Where a leg of a wooden model meets its body, a pointed four-sided boss covers the joint. Two flat strips crossed at right angles form it; this is the strip that goes in second. The datum is the leg plate's outer face, at the centre of the cross.

1. The leg plate is 2.5 mm thick, with two crossed slots, each 7 x 2.6 mm.
2. The first strip, 2.5 mm thick, already stands in one slot. On the centreline it is solid from 2.5 mm below the face to 3 mm above it. Over that it has an open slot 2.6 mm wide.
3. This strip is pushed straight in and glued, and gives the boss its point.
4. Keep within 22 mm across and 8 mm high.
5. It is among the model's widest points and takes light knocks.
6. Make 40,000 a year.

Both strips must lie on one centre, so they are half-lapped. This one has a slit 2.6 wide from below, up to 3 above the face, which drops over the solid part of the first strip. The 3.5 of wood over the slit stays whole and carries the point.

It is laser-cut from 2.5 mm plywood, which fits the 2.6 slots with room for glue. The stem is 7.08 wide and grips in its 7 mm slot. The slit divides it into two legs of 2.24, which the first strip keeps apart.

The head is 19 wide and 6.5 high. Above an upright edge of 1, its flanks rise at 45° to 3 above the face, run nearly flat to 4 from the centre, then rise again to the tip. The tip is 2.5 wide, as wide as the sheet is thick, so it ends in a small square that survives knocks better than a sharp point.

The model, in build123d:

```python
"""Root spike, drawn lying flat: +Y points out of the leg plate, whose outer face is at y = 0, and the centre of the cross is at x = 0, z = T / 2."""

from math import atan2, cos, degrees, radians, sin
from build123d import *

T = 2.5  # the kit's plywood, sanded to within 0.1 and printed before it is cut
GLUE_GAP = 0.1
SLOT = T + GLUE_GAP  # across the sheet a slot takes the thickest plywood, and leaves room for the buyer's glue
GRIP = 0.08  # each tab is so much wider than its slot is long: it grips on cut edges, whatever the sheet's thickness
LEAD_IN = 0.3
SPIKE_R, SPIKE_HEIGHT, SPIKE_STEM, SPIKE_LAP = 9.5, 6.5, 7, 3
ROOT_FLANK = ((SPIKE_R, 1), (7.5, 3), (4, 3.8))


def toward(p, length, angle):
    return p[0] + length * cos(radians(angle)), p[1] + length * sin(radians(angle))


def heading(p, q):
    return degrees(atan2(q[1] - p[1], q[0] - p[0]))


def along(p, q, s, out=0):
    """The point s along the edge from p to q, and out to its right: outside, where an outline runs anticlockwise."""
    return toward(toward(p, s, heading(p, q)), out, heading(p, q) - 90)


def mirrored(points):
    """A whole outline from its right half."""
    return [*points, *((-x, y) for x, y in reversed(points) if x)]


def outline(*points, mode=Mode.ADD):
    return Polygon(*points, align=None, mode=mode)


def block(x0, x1, y0, y1, mode=Mode.ADD):
    with Locations(((x0 + x1) / 2, (y0 + y1) / 2)):
        Rectangle(abs(x1 - x0), abs(y1 - y0), mode=mode)


def tab(p, q, s, width, length=T):
    """A tab with lead-in chamfers that grips in a slot of that width, standing out of the edge from p to q."""
    a, b = s - (width + GRIP) / 2, s + (width + GRIP) / 2
    corners = [(a, -LEAD_IN), (a, length - LEAD_IN), (a + LEAD_IN, length), (b - LEAD_IN, length), (b, length - LEAD_IN), (b, -LEAD_IN)]
    outline(*(along(p, q, *corner) for corner in corners))


def tabs(places, angle, width, length=T):
    """Tabs that stand out from these places toward that angle."""
    for place in places:
        tab(place, toward(place, 1, angle + 90), 0, width, length)


flank = ROOT_FLANK
stems = [(0, 0)]
width = SPIKE_STEM
pointed = True

with BuildPart() as part:
    with BuildSketch():
        outline(*mirrored([(SPIKE_R, 0), *flank, (T / 2, SPIKE_HEIGHT) if pointed else (2.3, SPIKE_HEIGHT - 1)]))
        tabs(stems, -90, width)
        block(-SLOT / 2, SLOT / 2, SPIKE_LAP, -T if pointed else SPIKE_HEIGHT, Mode.SUBTRACT)
    extrude(amount=T)

result = part.part
```
